A drone's battery is strapped on top of a smooth, hard plate and must not slide in a dive or a crash. Design the layer between them.

- Datum: the craft's centre, x forward, in mm.
- The battery presses with up to 20 N in a hard pull-out.
- The plate has flush screw heads, 6.8 wide, at (51.75, ±18), (-7.75, ±18) and (-60.7, ±9.7). They must stay free for a key.
- Battery leads rise through an opening that begins at x = 54 on the centreline and at x = 57 when 7.5 off it.
- The plate is 31 to 32 wide where the straps pass; nothing may overhang there.
- Four lightening slots go through the plate, 4 wide and centred on y = ±6: two from x = -47 to -17, two from x = 3 to 38. They may be covered.
- It stays on the plate when the battery is changed, several times a day.
- Sun, dust, and cold down to freezing.
- 2,000 a year.

Grip is the whole task, so the pad is rubber: EPDM, which stands sun and cold. It is compression moulded with a flat back. The back serves as the mould's parting face and gives adhesive an unbroken surface. The plate's four slots lie under it and take about 500 of its 3,170 mm², so some 84% of the back holds.

The pad is 1.5 mm thick and 109.5 long, so it fills the plate between the rearmost screws and the leads' opening. Its top carries grooves 0.5 mm deep, which leave 1 mm of rubber beneath them.

The outline is drawn by what it must avoid. It is 30 to 31 mm wide where the straps pass, and stays inside the plate's edge. Beside the four post screws it draws in to 27 mm, which keeps it at least 1 mm clear of every head. At the front a notch back to x = 51 leaves the leads' opening free, with the pad's two corners reaching past on either side.

The model, in CadQuery:

```python
"""Battery pad."""

import cadquery as cq

PAD_HALF = [(51, 3), (55.5, 7.5), (55.5, 11), (51, 13.5), (46, 14), (43, 17), (39, 15), (1, 15), (-2, 16), (-5, 13.5), (-11, 13.5), (-14, 15.5), (-50, 15), (-54, 11), (-54, 5), (-51, 2)]
PAD_T, PAD_GROOVE = 1.5, 0.5
PAD_GROOVES = [[(-49, 4), (-17, 4), (-13, 8), (-13, 11), (-15, 11), (-18.5, 7.5), (-49, 7.5)], [(46, 4), (-4, 4), (-8, 8), (-8, 11), (-6, 11), (-2.5, 7.5), (42, 7.5), (45, 10.5), (48, 10.5), (48, 6)]]


def whole(half):
    """A symmetric outline from its left half."""
    return half + [(x, -y) for x, y in reversed(half) if y]


def shape(points, radius):
    """A sketch through the points, with its corners rounded."""
    return cq.Sketch().polygon(points + points[:1]).vertices().fillet(radius).reset()


part = cq.Workplane("XY").placeSketch(shape(whole(PAD_HALF), 1)).extrude(PAD_T)

for groove in PAD_GROOVES:
    cutter = (
        cq.Workplane("XY", origin=(0, 0, PAD_T))
        .placeSketch(shape(groove, 0.5))
        .extrude(-PAD_GROOVE)
    )
    part = part.cut(cutter).cut(cutter.mirror("XZ"))

result = part
```
